Each finger of an air gripper turns on a shaft of its own, and we build 6,000 fingers a year. Measured from the body's front face, the shaft lies in 5 mm reamed holes through two aluminium cheeks, from 0 to 10.75 mm and from 22.85 to 33.6 mm; the finger, 11.92 mm wide with a hardened 5 mm bore, fills the gap. It swings 20° up to 180 times a minute, greased, and loads the shaft with 194 N at worst. An M5 set screw bears on the shaft 5.3 mm from one outer face. Nothing may stand proud of the front or back face, since either may be bolted against a flat bracket.

Strength is no issue: spread over the 12.1 mm gap, 194 N bends a 5 mm shaft to about 24 MPa. Wear against a hardened bore decides the material, so it is 42CrMo4, hardened and blackened.

A plain cylinder can be sawn from bright bar and ground centreless; only the chamfers and centres in its ends need a collet, before hardening. Ground to 4.96 mm, it has 0.04 mm of play in the finger, about 0.015 mm in the cheeks once they are anodised, and pushes in by hand. The set screw bears straight on the round, so no flat has to be lined up in assembly. At 33.4 mm long it ends 0.1 mm inside each face. The ends have 0.3 mm chamfers to lead it through three bores in turn, and a small centre each.

The part in CadQuery (millimetres):

```python
"""Pivot shaft, lying along z. The origin is at its middle, 16.8 mm behind the body's front face."""

import cadquery as cq

EDGE = 0.3  # chamfer on turned pieces
PIVOT_D = 5
PLAY = 0.04
SHAFT_D, SHAFT_L = PIVOT_D - PLAY, 33.4
SHAFT_CENTRE_D = 1.2

shaft = (
    cq.Workplane("XY")
    .cylinder(SHAFT_L, SHAFT_D / 2)
    .edges("%CIRCLE")
    .chamfer(EDGE)
)

# A centre in each end
centre = cq.Workplane(
    obj=cq.Solid.makeCone(
        0,
        SHAFT_CENTRE_D / 2,
        SHAFT_CENTRE_D / 2,
        pnt=cq.Vector(0, 0, SHAFT_L / 2 - SHAFT_CENTRE_D / 2),
    )
)
shaft = shaft.cut(centre).cut(centre.mirror("XY"))

result = shaft
```
